Pulling a server's plug-in power supply out of its bay is this part's job; the mains cord is also tied to it with a 15 mm strap.

Origin: rear panel's surface, midway up the case, 46 from its left side; x right, y rearward, z up; mm.

- Panel: two 2.6 mm thread-forming screws come through at x −18, z ±9, and enter 5.2.
- A case ear on the right has its inner face at x 21.2; one such screw comes through it at y 7, z 0.
- Fan outlet holes lie between x −14.4 and 13.8 within 2 mm of mid-height, and reach x 16.7 above and below that; cover at most 1 mm² of any.
- A mains inlet ends at x −21.7. A release button swings to x −22.8. Fan screw heads, 6.5 across, stand at x −16.3, z ±16.
- Reach at most 45 behind the panel, including 5 for the strap; leave at least 20 for fingers under the strap's 4 mm roll.
- Pull: 100 N at the middle.
- Exhaust air to 60 °C, flame-retardant.
- 300,000 a year.

Glass-filled nylon, PA6-GF30 V0, is stiff and keeps its strength in warm exhaust air; at this volume it is injection moulded. The bow is 42.4 wide and 33.5 long with 6.4 mm legs; the left one stands outside the fan's holes, the right one covers a small corner of two. It leaves 24.5 mm for fingers, 20.5 under the strap.

The bar is 9 deep and 7 high, cored from both sides to a 2 mm web with 1.6 walls, which limits sink marks; the right leg's foot stays solid for its screw. At 100 N its bending stress is 900 × 4.5 / 344 = 12 MPa. A rib crosses each corner between the cores.

The left leg widens to a post 24 high, which spreads its 50 N share over two screws 18 apart. The right leg takes its screw from the side, loaded in shear. Pilot holes are 2.2; those in the post are 6 deep. The tool parts in the middle plane with 1° draft, and slides form the post's pocket and the screw holes.

The model, in CadQuery:

```python
"""Handle."""

import cadquery as cq

HANDLE_X, HANDLE_W, HANDLE_L, HANDLE_H = 46, 42.4, 33.5, 7
LEG, BAR, HANDLE_R, HANDLE_WALL, FOOT, MITRE = 6.4, 9, (5, 3), 1.6, 10, 0.8
DRAFT, EAR_SCREW_Y = 1, 7
POST_H, POST_L, POST_SCREWS = 24, 7.5, (-9, 9)  # the left leg's post spreads a pull over its own two screws
PILOT, PILOT_DEPTH = 2.2, 6  # holes for the handle's screws
POST_X = HANDLE_X - (HANDLE_W - LEG) / 2


def outline(*corners):
    """A face from its corners, each (u, v) or (u, v, radius)."""
    points = [corner[:2] for corner in corners]
    face = cq.Sketch().polygon(points + points[:1])
    for u, v, radius in (corner for corner in corners if len(corner) == 3):
        face = face.reset().vertices(cq.selectors.NearestToPointSelector((u, v, 0))).fillet(radius)
    return face.reset()


def mirrored(corners):
    return [(-u, *rest) for u, *rest in reversed(corners)]


def handle_cores():
    """Two screw holes and the pocket between them in the post, and a screw hole through the right leg."""
    post = cq.Workplane("XZ", origin=(POST_X - HANDLE_X, 0, 0))
    screws = post.pushPoints([(0, z) for z in POST_SCREWS]).circle(PILOT / 2).extrude(-PILOT_DEPTH)
    section = cq.Sketch().rect(LEG - 2 * HANDLE_WALL, 2 * POST_SCREWS[1] - LEG).vertices().fillet(1).reset()
    pocket = post.placeSketch(section).extrude(-PILOT_DEPTH, taper=DRAFT)
    right = cq.Workplane("YZ").center(EAR_SCREW_Y, 0).circle(PILOT / 2).extrude(HANDLE_W)
    return screws, pocket, right


out, inn, reach, w = HANDLE_W / 2, HANDLE_W / 2 - LEG, HANDLE_L - BAR, HANDLE_WALL
handle = (
    cq.Workplane("XY")
    .placeSketch(outline((out, 0), (out, HANDLE_L, HANDLE_R[0]), (-out, HANDLE_L, HANDLE_R[0]), (-out, 0),
                         (-inn, 0), (-inn, reach, HANDLE_R[1]), (inn, reach, HANDLE_R[1]), (inn, 0)))
    .extrude(HANDLE_H / 2, both=True, taper=DRAFT)
    .faces("|Z").edges().filter(lambda e: e.Center().y > 1).chamfer(0.4)
)

# cored from both sides, with a rib across each corner
leg = [(inn + w, FOOT, 1), (out - w, FOOT, 1), (out - w, reach + LEG - w - MITRE, 0.7), (inn + w, reach + w - MITRE, 1)]
bar = [(inn + w - MITRE, reach + w, 1), (out - w - 1, reach + LEG - w - 1 + MITRE, 1), (out - w - 1, HANDLE_L - w, 1.5)]
pockets = (
    cq.Workplane("XY", origin=(0, 0, HANDLE_H / 2))
    .placeSketch(outline(*leg), outline(*mirrored(leg)), outline(*bar, *mirrored(bar)))
    .extrude(1 - HANDLE_H / 2, taper=DRAFT)
)
handle = (
    handle.cut(pockets).cut(pockets.mirror("XY"))
    .faces("|Z").filter(lambda f: abs(f.Center().z) < w).edges().fillet(0.5)
)

# post, with a flat seat on the panel
post = (
    cq.Workplane("XY")
    .placeSketch(outline((-out, -1), (-inn, -1), (-inn, POST_L, 1), (-out, POST_L, 1)))
    .extrude(POST_H / 2, both=True, taper=DRAFT)
)
below_seat = cq.Workplane("XZ").center(POST_X - HANDLE_X, 0).rect(2 * LEG, 2 * POST_H).extrude(POST_L)
handle = handle.union(post).cut(below_seat)

for core in handle_cores():
    handle = handle.cut(core)

result = handle
```
